Grass enters a mower's cutting deck at the front and leaves at the rear. Each opening needs a curtain that lets grass through and holds back stones.

- The deck's end wall has a row of five M6 threads, 175 mm apart, centred on the opening. The wall reaches 20 mm above and below this row.
- The side walls' outer faces are 769 mm apart, and the curtain must cover their edges.
- A steel strip, 750 × 30 mm, clamps the curtain along the row.
- The cutting plane lies 61 mm below the row. The curtain must reach 5 to 15 mm below that plane, since the deck goes down to a 20 mm cut.
- It meets wet grass, grit and stumps, and must spring back.
- 600 a year, the same piece front and rear. A depot must be able to replace it with a spanner.

A rigid plate would push the grass flat before the blades and jam on a stump, so the curtain is natural rubber, 6 mm thick, cut flat from sheet.

It measures 770 × 91 mm. The width covers the edges of both side walls. Its lower edge hangs 71 mm below the bolts, which is 10 mm below the cutting plane. At the lowest cut that still leaves 10 mm above the ground. The upper edge ends level with the end wall, 20 mm above the row.

Five 6.6 mm holes take the M6 bolts. The steel strip spreads their clamping, so the rubber does not tear out at single holes. The outline is symmetrical from left to right, and the same piece fits at either end. A worn one can be copied with a knife and a punch.

CAD program (build123d, mm):

```python
"""Deck flap."""

from build123d import *

PLATE = 4.76
CLEAR = {3: 3.4, 4: 4.5, 5: 5.5, 6: 6.6, 8: 9, 10: 11, 12: 13}
FLAP_T = 6
CURTAIN_X = [175 * k for k in range(-2, 3)]
CUT_Z = 150
DECK_Z, SKIRT_LOW = 236, CUT_Z - 10
DECK_LINE = [(385, -452), (385, -345), (514, -216), (514, 200), (385, 298), (385, 345)]  # left half; grass enters in front and leaves at the rear, under a rubber flap each
LINTEL_H = 40
LINTEL_Z = DECK_Z - PLATE - LINTEL_H / 2
ALONG_Y = Plane.XZ
w = 2 * DECK_LINE[0][0]
above = LINTEL_H / 2
below = LINTEL_Z - SKIRT_LOW
t = FLAP_T

with BuildPart() as sheet:
    with BuildSketch(ALONG_Y):
        with Locations((0, (above - below) / 2)):
            RectangleRounded(w, above + below, 3)
        with Locations(*[(x, 0) for x in CURTAIN_X]):
            Circle(CLEAR[6] / 2, mode=Mode.SUBTRACT)
    extrude(amount=t)

result = sheet.part
```
